- Holds two 4 mm supply plugs at the standard 19.05 mm pitch, so that both go in and out together.
- Datum: midway between the plugs' axes, at the lead end.
- Each plug has a soft moulded barrel with a waist 8.5 mm across and 22 mm long. Its shoulder is 10 mm across at the pin end and 11.5 mm at the lead end.
- The block must lock to both waists for good.
- A hand pushes the pair in with about 22 N and pulls it out by the same piece.
- Dry bench use, with damp gloves; 200 V DC inside the barrels, so it must insulate.
- 400 a year.

The barrels are finished before this part, and nothing could be slid over their shoulders. So the block is moulded round both waists in black TPE, which insulates and grips well.

It fills the 22 mm between the shoulders. Pushing in, it bears on two rings of π/4 x (10² - 8.5²) = 22 mm² each: 22 N / 44 mm² = 0.5 MPa.

The section is a round-ended slot shape, 32 x 13 mm, which leaves 2.25 mm over each waist. Solid, the middle would be far thicker than that and would sink on cooling. A pocket 6.5 x 16 mm and 10 mm deep, with 2° of draft, cores it from below. Beside the waists the wall is then 2.25 mm again, with 3 mm at the ends and top.

A rib 1 mm high near the lead end gives a fingertip something to pull on.

The model, in build123d:

```python
"""Pair block. Moulded over the waists of both barrels."""

from build123d import *

PAIR_PITCH = 19.05
WAIST_D = 8.5
PAIR_L, PAIR_T, PAIR_R, RIB_W, RIB_H, RIB_Z = 22, 13, 1.5, 2, 1, 2.7
PAIR_POCKET = (6.5, 16, 10)  # cored from below

width, length, depth = PAIR_POCKET
with BuildPart() as part:
    with BuildSketch():
        SlotCenterToCenter(PAIR_PITCH, PAIR_T)
    extrude(amount=PAIR_L)
    fillet(part.edges().filter_by(Plane.XY), PAIR_R)
    with GridLocations(PAIR_PITCH, 0, 2, 1):
        Hole(WAIST_D / 2)
    with BuildSketch(Plane((0, -PAIR_T / 2, PAIR_L / 2), x_dir=(1, 0, 0), z_dir=(0, 1, 0))):
        RectangleRounded(width, length, PAIR_R)
    extrude(amount=depth, taper=2, mode=Mode.SUBTRACT)
    with BuildSketch(Plane((0, PAIR_T / 2, RIB_Z), x_dir=(1, 0, 0), z_dir=(0, 1, 0))):
        SlotOverall(PAIR_PITCH - 1, RIB_W)
    extrude(amount=RIB_H)
    fillet(part.edges().group_by(Axis.Y)[-1], 0.8)

result = part.part
```
